- Lower shell of a 180 g model aircraft's body. Datum: x from the centre plane, y aft from the nose, z up from the wing's chord plane; floor at z = -31 mm.
- Upper body: flat face at z = -1.5 from y = 30. Its half width is 15.5 at y = 35, 28 at 95, 33 at 155 and 25.5 at 264. Two tapered sockets, 4.3 wide and 3.3 deep, at x = ±9.5, y = 44.
- Posts 3.8 across with screw holes end at y = 108, z = -20 and y = 237, z = -11.6.
- Skid plate 7 wide, y = 86.5 to 111, seated at z = -20; two 2 mm pegs, 3 high, at y = 90 and 97.
- Inside: battery 30 wide down to z = -7 from y = 58; its trough 34.4 wide, y = 85 to 121, with a strap under it down to z = -8.6; then a circuit board 36 wide down to z = -5.2, to y = 195. The board needs cooling air.
- The body ends on a 41.4 radius about y = 291, round a propeller.
- Drops 1 m onto grass. 30,000 a year.

This shell meets the ground in a bad landing, so I make it of steam-moulded EPP foam, which gives and recovers. The wall is about 3.2 mm. The nose stays solid back to y = 49, which gives two 4 mm pegs a firm root; they locate the front, and the two screws hold the rest.

Foam creeps under a screw, so neither screw clamps it hard. The holes are 4.4 mm, wide enough for the posts to pass through. At the front the skid's plate bears on the post's end, and at the rear an 8 mm washer does. Raised pads inside thicken the foam round both places.

An inlet of about 8.5 by 20.5 mm, centred at y = 134, lets air in under the board's front half. The outside stays inside the upper body's outline and 10.5 mm above the floor. All hollows open up or down with draft, so the tool needs no slide.

The part in CadQuery (millimetres):

```python
"""Belly."""

from math import cos, hypot, pi, radians, sin, tan
import cadquery as cq

DRAFT = 1.0
FOAM_DRAFT = 2.0
FIT = 0.1  # glue line, and room round a located piece
PLAY = 0.2  # running room between mouldings
SEAM_Z = -1.5  # face between airframe and belly
BELLY_Y = 30
BELLY = [
    (24, 12, 8, -8, 2, 2), (35, 15, 8, -10.5, 2, 2), (50, 18.5, 8, -15.5, 2.2, 2.2), (68, 21.5, 8, -20, 2.5, 2.5), (90, 23, 8, -20.5, 2.5, 2.5), (115, 25, 8, -20, 2.5, 2.5),
    (150, 27.5, 8, -19.5, 2.5, 2.5), (190, 28.5, 8, -18, 2.5, 2.5), (225, 27.5, 8, -15.5, 2.5, 2.5), (264, 24.5, 8, -10.5, 2.5, 2.5)]
BELLY_ROOM = [
    (49, 4, 3, -5, 2, 2), (51.5, 13, 5, -11, 2.2, 2.2), (57, 16.6, 5, -14.3, 2.4, 2.4), (68, 18.3, 5, -16.8, 2.5, 2.5), (90, 19.8, 5, -17.3, 2.5, 2.5), (115, 21.8, 5, -16.8, 2.5, 2.5),
    (150, 24.3, 5, -16.3, 2.5, 2.5), (190, 25.3, 5, -14.8, 2.5, 2.5), (225, 24.3, 5, -12.3, 2.5, 2.5), (241.5, 22.6, 5, -10.1, 2.5, 2.5), (245.5, 15, 5, -8, 2.5, 2.5)]
PEG_AT, PEG_D, PEG_H = (9.5, 44), 4, 3  # two pegs locate the belly's nose
BELLY_SCREW_Y, POST_HOLE = (108, 237), 4.4  # two screws hold it to the two posts
WASHER, WASHER_SEAT = (2, 8, 1), -11.6  # bore, outside and thickness; under the rear screw
INLET_Y, INLET = 134, (8, 20)  # cooling air for the motor board
RING_Y = 291
TAIL_R = 41.4  # the body ends on this radius, round the propeller
SKID_Y = 95
SKID_R = 6.5
SKID_SEAT = -20
SKID_PEGS, SKID_PEG_D = (-5, 2), 2
BELLY_POSTS = list(zip(BELLY_SCREW_Y, (SKID_SEAT, WASHER_SEAT)))


def prism(y0, y1, width, radius, z0, z1, draft=DRAFT):
    """A rounded oblong at z0, drawn to z1; it narrows by the draft, or widens if that is negative."""
    base = cq.Plane(origin=(0, (y0 + y1) / 2, z0), xDir=(1, 0, 0), normal=(0, 0, z1 - z0))
    oblong = cq.Sketch().rect(width, y1 - y0).vertices().fillet(radius)
    return cq.Workplane(base).placeSketch(oblong).extrude(abs(z1 - z0), taper=draft)


def post(x, y, d, z0, z1, draft=DRAFT):
    """A drafted pin or hole, d across at z0."""
    height = abs(z1 - z0)
    return cq.Solid.makeCone(d / 2, d / 2 - height * tan(radians(draft)), height, cq.Vector(x, y, z0), cq.Vector(0, 0, z1 - z0))


def even(rows, count):
    """Rows at even steps, on curves that pass through the given ones and never overshoot them."""
    steps = [hypot(b[0] - a[0], 2 * max(abs(v - u) for u, v in zip(a[1:4], b[1:4]))) for a, b in zip(rows, rows[1:])]
    rates = [[(v - u) / h for u, v in zip(a, b)] for a, b, h in zip(rows, rows[1:], steps)]
    slopes = [rates[0], *([2 * p * q / (p + q) if p * q > 0 else 0 for p, q in zip(a, b)] for a, b in zip(rates, rates[1:])), rates[-1]]
    out = []
    for i in range(count):
        s, k = i * sum(steps) / (count - 1), 0
        while k < len(steps) - 1 and s > steps[k]:
            s, k = s - steps[k], k + 1
        t, h = s / steps[k], steps[k]
        out.append([(1 + 2 * t) * (1 - t) ** 2 * a + t * (1 - t) ** 2 * h * p + t * t * (3 - 2 * t) * b + t * t * (t - 1) * h * q
                    for a, b, p, q in zip(rows[k], rows[k + 1], slopes[k], slopes[k + 1])])
    return out


def frame_section(y, half, top, keel, full_top, full_keel):
    points = []
    for k in range(20):
        across, up = sin(k * pi / 10), -cos(k * pi / 10)
        full = (full_top + full_keel) / 2 + (full_top - full_keel) / 2 * up
        reach = (abs(across) ** full + abs(up) ** full) ** (-1 / full)
        points.append(cq.Vector(half * reach * across, y, (top if up > 0 else -keel) * reach * up))
    return cq.Wire.assembleEdges([cq.Edge.makeSpline(points, periodic=True, parameters=list(range(21)))])


def body(rows, count):
    """A smooth body along Y through rows of y, half width, top, keel, fullness above and below (2 is an ellipse)."""
    return cq.Workplane(obj=cq.Solid.makeLoft([frame_section(*row) for row in even(rows, count)]))


def below_seam(gap=0):
    points = [(BELLY_Y + gap, SEAM_Z), (270, SEAM_Z), (270, -40), (BELLY_Y + gap - 1, -40)]
    return cq.Workplane("YZ").polyline(points).close().extrude(40, both=True)


def skid_plate(grow, z0, z1, draft):
    return prism(SKID_Y - SKID_R - 2 - grow, BELLY_SCREW_Y[0] + 3 + grow, 7 + 2 * grow, 3 + grow, z0, z1, draft)


def make_belly():
    """Lower fuselage shell."""
    belly = (
        body(BELLY, 24)
        .intersect(below_seam(FIT))
        .cut(post(0, RING_Y, 2 * TAIL_R, 0, -20, -FOAM_DRAFT))
        .cut(body(BELLY_ROOM, 26))
    )
    for x in (PEG_AT[0], -PEG_AT[0]):
        belly = belly.union(post(x, PEG_AT[1], PEG_D, SEAM_Z, SEAM_Z + PEG_H, 5))
    belly = belly.cut(prism(INLET_Y - INLET[1] / 2, INLET_Y + INLET[1] / 2, INLET[0], 3, -28, -10, -FOAM_DRAFT))
    # pad, flat and sockets for the nose skid
    belly = belly.union(skid_plate(3, SKID_SEAT + 2, SKID_SEAT + 3.8, 20))
    belly = belly.cut(skid_plate(FIT, SKID_SEAT, -30, -FOAM_DRAFT))
    for y in SKID_PEGS:
        belly = belly.cut(post(0, SKID_Y + y, SKID_PEG_D + 0.2, SKID_SEAT - 1, SKID_SEAT + 6))
    # pad and recess for the rear screw's washer, and holes for the two posts
    belly = belly.union(post(0, BELLY_SCREW_Y[1], WASHER[1] + 8, WASHER_SEAT - 0.6, WASHER_SEAT + 3.2, 20))
    belly = belly.cut(post(0, BELLY_SCREW_Y[1], WASHER[1] + PLAY, WASHER_SEAT, -20, -FOAM_DRAFT))
    for y, seat in BELLY_POSTS:
        belly = belly.cut(post(0, y, POST_HOLE, seat - 0.1, -8, -FOAM_DRAFT))
    return belly


result = make_belly()
```
